Wanted: the link between a bending joint and the roll joint below it, for a hand-led arm. The same part serves at shoulder and elbow. Datum: the bending axis, along x; z is up.

- Above: two discs, 19.2 mm across, faces at x = ±18.5, four M3 threads each on a 14 mm circle. From one of them a 5.6 mm screw head stands out 0.9 mm. The nose of the servo between them sweeps a radius of 14.5 mm. The joint closes until the fork stands 76° from that servo's tail at the shoulder and 64° at the elbow; there it stops on what holds the servo.
- Below: a servo with its shaft upright at x = 0 and its horn face at z = -62. Case z = -59.5 to -27.5, 24.7 mm wide, nose at x = 10.1, tail at x = -35.1. A pad 12 mm wide stands 1.5 mm out of its top and its underside, and the end of its pivot 2 mm out of the top. The underside has two pilot holes for 2 mm tapping screws, at x = -29, y = ±10.25. Two lead sockets open upward at x = -14.7.
- The next link's top is at z = -65. It has an arc groove, radius 11.5 to 18.5 mm, 3 mm deep, centred under the tail. The groove runs 120° each way at the shoulder and 130° at the elbow; roll must end at 95° and 105°.
- Load: 100 N down on the lower shaft.
- Indoors; 400 a year.

Both groove lengths leave the same remainder, 25° a side, so one lug serves both places. It spans radius 12 to 18 mm and reaches 2.5 mm into the 3 mm groove.

The body is a box, 33 mm wide, with walls of about 4 mm round the servo. The servo slides in nose first from the tail side, and two short 2 mm tapping screws hold it. The floor must stay open round the horn and starts 12 mm from the shaft, so the pull tips the case over that edge: 100 x 29 / 17 = 171 N on the floor, and 35 N on each screw, 29 mm from the shaft. The lug's root thickens the floor just there.

Two 8 mm cheeks rise to the discs, 37.4 mm apart. The part is filament printed in PLA on its side, so the layers run along the cheeks. Above the sockets the deck has a 15 mm wide bay, open to one side, for a finger at the plugs.

The part in build123d (millimetres):

```python
"""Roll fork."""

import math
from functools import cache
from build123d import *

FORK_LENGTH = 62  # bending axis to the horn of the servo below
SERVO_NOSE, SERVO_TAIL, SERVO_W, SERVO_FACE = 10.1, 35.1, 24.7, 16
PAD_W = 12
PAD_H = 1.5
CASE_HOLE_Y = 10.25
CASE_HOLE_FRONT = 29
CASE_HOLE_REAR = 32.8
DISC_D = 19.2
DISC_FACE = 18.5
DISC_PCD = 14
PIVOT_END = 18
SOCKET_Y = 5.2
PLUG_W = 8.4
FIT = 0.2
LEAD_IN = 0.6
FORK_PLAY = 0.4  # a fork is so much wider than the discs; its screws then draw the idler out along its pivot
PILOT_D, SEAT_H, SEAT_W, SEAT_HALF = DISC_D + FIT, 0.7, 2, 35  # the hollow in which a disc lands, and its rim
M3_CLEAR, M3_HEAD, M3_FLOOR = 3.4, 5.9, 3.5
M2_CLEAR = 2.4
M2_HEAD = 4.4
GROOVE_W, GROOVE_DEPTH, GROOVE_DRAFT = 6, 1.4, 35  # lets a cheek pass the domed 5.6 head of the horn's centre screw
CHEEK_R, CHEEK_T, CHEEK_EDGE = 11.5, 8, 1.4
PRONG_TIP = 17.7
SLEEVE_SEAT = 21.8
FORK_W, FORK_TOP, FORK_LOW, FORK_FLARE, FORK_TAPER = 33, 23, 63, 7, 12
FORK_BELLY = ((-20, -63), (0, -58.5), (19, -48))
FORK_CHIN, FORK_SHOULDER, FORK_SEAT, FORK_GABLE = 36, 5, 17.6, (42, 56)
FORK_BLEND, FLARE_R = 4, 30  # roots of the two cheeks
WIRE_RELIEF, WIRE_RELIEF_AT = (4.5, 6.5), (7, 19)  # wide and deep; from and to: where the cheeks pass the wires of the plugs
PLUG_BAY, LEAD_GROOVE = 15, (6, 2.5)  # room for a finger at the plugs, open at +y; width and bevel of the lead's way out at -y
LUG_R, LUG_HALF, LUG_DEPTH, LUG_GAP, LUG_ROOT = (12, 18), 25, 2.5, 0.5, (20, 45)
FORK_SLOT, FORK_SLOT_X, FORK_SLOT_Z, FORK_SLOT_ANGLE = (14, 6.5), -21, (-36, -49.5), -43
BOSS_H = 3
UP = (Align.CENTER, Align.CENTER, Align.MIN)
DOWN = (Align.CENTER, Align.CENTER, Align.MAX)
DISC_HOLE = DISC_PCD / math.sqrt(2)  # side of the square of horn holes
CHEEK_FACE = DISC_FACE + FORK_PLAY / 2


def frame(origin, x, z):
    return Plane(origin, x_dir=x, z_dir=z).location


ROLL_SERVO = frame((0, 0, DISC_FACE - FORK_LENGTH), (-1, 0, 0), (0, 0, -1))
DISC_FACES = [frame((s * CHEEK_FACE, 0, 0), (0, s, 0), (s, 0, 0)) for s in (-1, 1)]
CASE_SCREWS = {s: [frame((x, y, s * SLEEVE_SEAT), (1, 0, 0), (0, 0, s)) for y in (-CASE_HOLE_Y, CASE_HOLE_Y)]
               for s, x in ((1, CASE_HOLE_FRONT), (-1, CASE_HOLE_REAR))}
FORK_SCREWS = [at * Pos(0, 0, FORK_SEAT - SLEEVE_SEAT) for at in CASE_SCREWS[1]]


def span(x, y, z):
    """A block between two limits on each axis."""
    return Pos(min(x), min(y), min(z)) * Solid.make_box(*(abs(b - a) for a, b in (x, y, z)))


def both(size):
    return -size / 2, size / 2


def arc_block(section, middle, half):
    """A section (radius, height), turned about z by half degrees to each side of middle."""
    with BuildPart() as block:
        with BuildSketch(Plane.XZ.rotated((0, 0, middle - half))):
            Polygon(*section, align=None)
        revolve(axis=Axis.Z, revolution_arc=2 * half)
    return block.part


def between(r, z):
    return (r[0], z[0]), (r[1], z[0]), (r[1], z[1]), (r[0], z[1])


@cache
def screw_way(clear, head, floor, reach):
    """Clearance hole below z = 0 and room for the head above it."""
    with BuildPart() as way:
        Cylinder(clear / 2, floor, align=DOWN)
        Cylinder(head / 2, reach, align=UP)
    return way.part


@cache
def horn_holes(reach, groove=True):
    """Four counterbored holes over a disc at z = 0, and room for the horn's centre screw."""
    with BuildPart() as holes:
        with Locations((0, 0, M3_FLOOR)), GridLocations(DISC_HOLE, DISC_HOLE, 2, 2):
            add(screw_way(M3_CLEAR, M3_HEAD, M3_FLOOR, reach - M3_FLOOR))
        with BuildSketch():
            if groove:
                SlotCenterPoint((0, CHEEK_R / 2), (0, CHEEK_R), GROOVE_W)
            else:
                Circle(GROOVE_W / 2)
        extrude(amount=GROOVE_DEPTH, taper=GROOVE_DRAFT)
    return holes.part


@cache
def disc_seat():
    """A curved shoulder on a cheek's inner face, z = 0: the fork slides on until the disc lies in it."""
    r = PILOT_D / 2
    return arc_block(((r, 0), (r, -SEAT_H), (r + SEAT_W - SEAT_H, -SEAT_H), (r + SEAT_W, 0)), -90, SEAT_HALF)


@cache
def cheek(radius, drop, thick):
    """A round-ended cheek on a disc at z = 0, reaching down y to its fork."""
    with BuildPart() as part:
        with BuildSketch():
            Circle(radius)
            Rectangle(2 * radius, drop, align=(Align.CENTER, Align.MAX))
        extrude(amount=thick)
        rim = [e for e in part.edges() if e.center().Y > -drop + 0.1]
        fillet([e for e in rim if e.center().Z > thick - 0.1], CHEEK_EDGE)
        chamfer([e for e in part.edges().group_by(Axis.Z)[0] if e.center().Y > -drop + 0.1], LEAD_IN)
        add(disc_seat())
    return part.part


@cache
def make_roll_fork():
    """Carries the roll servo at the shoulder and at the elbow, horn down."""
    out, deck = CHEEK_FACE + CHEEK_T, FORK_LENGTH - DISC_FACE - SERVO_FACE - 2 * FIT
    with BuildPart() as fork:
        with BuildSketch(Plane.XZ):
            with BuildLine():
                Polyline(FORK_BELLY[-1], (out, -FORK_CHIN), (out, -FORK_TOP), (-SERVO_TAIL, -FORK_TOP), (-SERVO_TAIL, -FORK_LOW), FORK_BELLY[0])
                ThreePointArc(*FORK_BELLY)
            make_face()
        extrude(amount=FORK_W / 2, both=True)
        fillet(fork.edges().filter_by(Axis.X).group_by(Axis.Z)[-1], FORK_SHOULDER)
        chamfer([e for e in fork.edges().filter_by(Axis.Y, reverse=True) if e.center().Z < -FORK_CHIN - 10 and e.center().X < FORK_BELLY[-1][0]], CHEEK_EDGE)
        chamfer(fork.edges().filter_by(Axis.Z).group_by(Axis.X)[0], LEAD_IN)
        with BuildSketch():  # the box narrows to the far cheek
            for s in (-1, 1):
                Polygon((FORK_TAPER, s * FORK_W / 2), (out, s * (CHEEK_R - CHEEK_EDGE)), (out, s * FORK_W / 2), align=None)
        extrude(amount=-FORK_LOW, mode=Mode.SUBTRACT)
        for face, drop in zip(DISC_FACES, (FORK_TOP + 1, FORK_CHIN - 1)):
            add(face * cheek(CHEEK_R, drop, CHEEK_T))
        with BuildSketch(Plane.XZ):  # roots of the cheeks
            with BuildLine():
                Polyline((-out, -FORK_FLARE), (-out, -FORK_TOP), (-SERVO_TAIL, -FORK_TOP))
                RadiusArc((-SERVO_TAIL, -FORK_TOP), (-out, -FORK_FLARE), -FLARE_R)
            make_face()
            with BuildLine():
                foot, top = (CHEEK_FACE - FORK_BLEND, -FORK_TOP), (CHEEK_FACE, FORK_BLEND - FORK_TOP)
                Polyline(foot, (CHEEK_FACE + 1, foot[1]), (CHEEK_FACE + 1, top[1]), top)
                RadiusArc(top, foot, FORK_BLEND + 1)
            make_face()
        extrude(amount=CHEEK_R - CHEEK_EDGE, both=True)
        for face, edges in zip(DISC_FACES, ((-1,), (-1, 1))):
            add(face * horn_holes(CHEEK_T + 2), mode=Mode.SUBTRACT)
            with BuildSketch(Plane(face * Plane.XZ.offset(WIRE_RELIEF_AT[0]).location)):
                for s in edges:
                    Polygon((s * CHEEK_R, 0), (s * (CHEEK_R - WIRE_RELIEF[0]), 0), (s * CHEEK_R, WIRE_RELIEF[1]), align=None)
            extrude(amount=WIRE_RELIEF_AT[1] - WIRE_RELIEF_AT[0], dir=(0, 0, -1), mode=Mode.SUBTRACT)
        # The servo slides in nose first, until its tail is flush
        along = (-SERVO_NOSE - FIT, SERVO_TAIL)
        add(ROLL_SERVO * span(along, both(SERVO_W + 2 * FIT), (-SERVO_FACE - 2 * FIT, SERVO_FACE)), mode=Mode.SUBTRACT)
        chamfer(fork.faces().sort_by(Axis.X)[0].inner_wires()[0].edges(), LEAD_IN)
        add(ROLL_SERVO * span((along[0], LUG_R[0]), both(SERVO_W + 2 * FIT), (0, FORK_LOW)), mode=Mode.SUBTRACT)
        link_top = -FORK_LENGTH - BOSS_H
        add(arc_block(between((LUG_R[0], LUG_ROOT[0]), (link_top + LUG_GAP, DISC_FACE - SERVO_FACE - FORK_LENGTH)), 180, LUG_ROOT[1]))
        add(arc_block(between(LUG_R, (link_top - LUG_DEPTH, link_top + LUG_GAP)), 180, LUG_HALF))
        add(ROLL_SERVO * span(along, both(PAD_W + 4 * FIT), (-PIVOT_END - 2 * FIT, SERVO_FACE + PAD_H + FIT)), mode=Mode.SUBTRACT)
        add(span((-PRONG_TIP, PLUG_BAY - PRONG_TIP), (-SOCKET_Y - PLUG_W / 2 - 1, FORK_W), (-deck, 0)), mode=Mode.SUBTRACT)
        with BuildSketch(Plane.YZ.offset(-PRONG_TIP)):  # the lead lies in this groove, below what the elbow closes on
            Polygon((0, 0), (-FORK_W / 2, 0), (-FORK_W / 2, -deck - LEAD_GROOVE[1]), (LEAD_GROOVE[1] - FORK_W / 2, -deck), (0, -deck), align=None)
        extrude(amount=LEAD_GROOVE[0], mode=Mode.SUBTRACT)
        with BuildSketch(Plane.YZ):  # gabled opening, through which the servo is pushed out again
            Polygon((0, -FORK_GABLE[0]), (-SERVO_W / 2, -FORK_GABLE[1]), (SERVO_W / 2, -FORK_GABLE[1]), align=None)
        extrude(amount=out, mode=Mode.SUBTRACT)
        with BuildSketch(Plane.XZ):
            with Locations(*((FORK_SLOT_X, z) for z in FORK_SLOT_Z)):
                RectangleRounded(*FORK_SLOT, 1, rotation=FORK_SLOT_ANGLE)
        extrude(amount=FORK_W, both=True, mode=Mode.SUBTRACT)
        with Locations(*(ROLL_SERVO * at for at in FORK_SCREWS)):
            add(screw_way(M2_CLEAR, M2_HEAD, 2, 3), mode=Mode.SUBTRACT)
    return fork.part


result = make_roll_fork()
```
